The head of a wood feeder hangs from one post, about which it can be turned over and clamped. 3,000 posts are needed a year.

Datum: on the head's flat seat, midway between its two screw holes; y points back, z up.

- Two M10 x 20 screws come up through the 6 mm seat at x = +/-9.5.
- The seat is a pocket 43.4 mm wide, from y = -21.7 to +22.3, and only 0.5 mm deep. It lies in the floor of a well that is open at the top, 44 mm wide and from y = -22 to +47; at x = 0 its back wall ends at z = 23.5.
- The turning axis lies in the plane x = 0 and leans back 45 degrees. The mating socket's mouth is centred at y = 48.4, z = 58.4.
- The socket is conical, 34 mm at its mouth, 5 degrees a side. An M12 bolt on its axis reaches down to 25.5 mm from the mouth; a nut on that bolt starts at 44 mm.
- The rollers, at y = -85 and z = -170, load the head with 400 N along x and 450 N upward.

The post has to hold a cone true and stand at 45 degrees on a flat seat. I turn it from sawn C45 bar, so that cone, face and M12 thread share one axis, and then mill the foot across it at 45 degrees.

The body is 40 mm across, which fits the 43.4 mm pocket. Cut at 45 degrees, its foot would be 57 mm long and stick out in front, so a second milled face ends it at y = -21. About 39 mm of foot remains, with both screws well inside.

The cone is 42 mm long and stops 2 mm short of the nut. Its shoulder stays 1 mm clear of the socket's mouth, so the bolt always pulls the cone tight and never the shoulder. At the cone's root the roller loads give about 118 N m of bending, or 30 MPa.

The M12 thread is 24 mm deep and takes about 16 mm of bolt. The M10 threads are 16 mm deep for 14 mm of screw.

The part in CadQuery (millimetres):

```python
"""Tilt post. It leans out of a well in the head.

The origin is the centre of the socket's mouth, and z runs along the turning axis toward the cone's tip.
POST_X, SWIVEL_Y, ELBOW_Z, SHELF_Z, POST_TOE and POST_SCREW_Y are places in the head's own frame, where the brief's datum lies at (154, 112, 170).
"""

import math
import cadquery as cq

LEAD_IN = 0.5
TAP_DRILL = {4: 3.3, 5: 4.2, 6: 5, 8: 6.8, 10: 8.5, 12: 10.2, 16: 14}
CLAMP_M = 12
CONE_D, CONE_L, CONE_ANGLE, CONE_GAP = 34, 42, 5, 1
ELBOW_MOUTH = 15
TILT_LEAN = 45
POST_X, SWIVEL_Y, ELBOW_Z = 154, 171, 239
POST_D = 40
SHELF_Z = 170
POST_TOE = 91
POST_SCREW_Y = 112
POST_SCREW_X = 9.5


def tan(angle):
    return math.tan(math.radians(angle))


CONE_TIP_D = CONE_D - 2 * CONE_L * tan(CONE_ANGLE)


def section(points, origin=(0, 0, 0)):
    """A round piece from half its section, as (radius, z) corners, revolved about z."""
    return cq.Workplane("XZ", origin=origin).polyline(points).close().revolve(360, (0, 0, 0), (0, 1, 0))


CONE_PROFILE = [(CONE_D / 2 + CONE_GAP * tan(CONE_ANGLE), -CONE_GAP), (CONE_TIP_D / 2 + tan(CONE_ANGLE), CONE_L - 1), (CONE_TIP_D / 2 - 1, CONE_L), (0, CONE_L)]
CONE_TAPPED, CONE_DRILLED = 24, 30


def blind_thread(m, at, way, tapped, drilled):
    """A tapped hole with its drill point, to cut away. It runs up z where way is 1 and down where it is -1."""
    r = TAP_DRILL[m] / 2
    corners = [(0, 0), (m / 2, 0), (m / 2, tapped), (r, tapped), (r, drilled), (0, drilled + r / tan(59))]
    return section([(x, way * z) for x, z in corners], at)


POST_IN_HEAD = cq.Location((POST_X, SWIVEL_Y, ELBOW_Z), (1, 0, 0), -TILT_LEAN) * cq.Location((0, 0, -ELBOW_MOUTH))
POST_FOOT = ELBOW_MOUTH - (ELBOW_Z - SHELF_Z) / math.cos(math.radians(TILT_LEAN))
POST_PROFILE = [(0, POST_FOOT - POST_D / 2), (POST_D / 2, POST_FOOT - POST_D / 2), (POST_D / 2, -CONE_GAP - LEAD_IN), (POST_D / 2 - LEAD_IN, -CONE_GAP), *CONE_PROFILE]
POST_SCREWS = [(POST_X + side * POST_SCREW_X, POST_SCREW_Y) for side in (-1, 1)]

from_head = POST_IN_HEAD.inverse

post = section(POST_PROFILE).cut(blind_thread(CLAMP_M, (0, 0, CONE_L), -1, CONE_TAPPED, CONE_DRILLED))

# the shelf under the foot and the wall at its toe
well = (
    cq.Workplane("YZ", origin=(POST_X, 0, 0))
    .polyline([(40, SHELF_Z - 40), (180, SHELF_Z - 40), (180, SHELF_Z), (POST_TOE, SHELF_Z), (POST_TOE, SHELF_Z + 40), (40, SHELF_Z + 40)])
    .close()
    .extrude(30, both=True)
)
post = post.cut(cq.Workplane(obj=well.val().moved(from_head)))

for at in POST_SCREWS:
    hole = blind_thread(10, (*at, SHELF_Z), 1, 16, 20)
    post = post.cut(cq.Workplane(obj=hole.val().moved(from_head)))

result = post
```
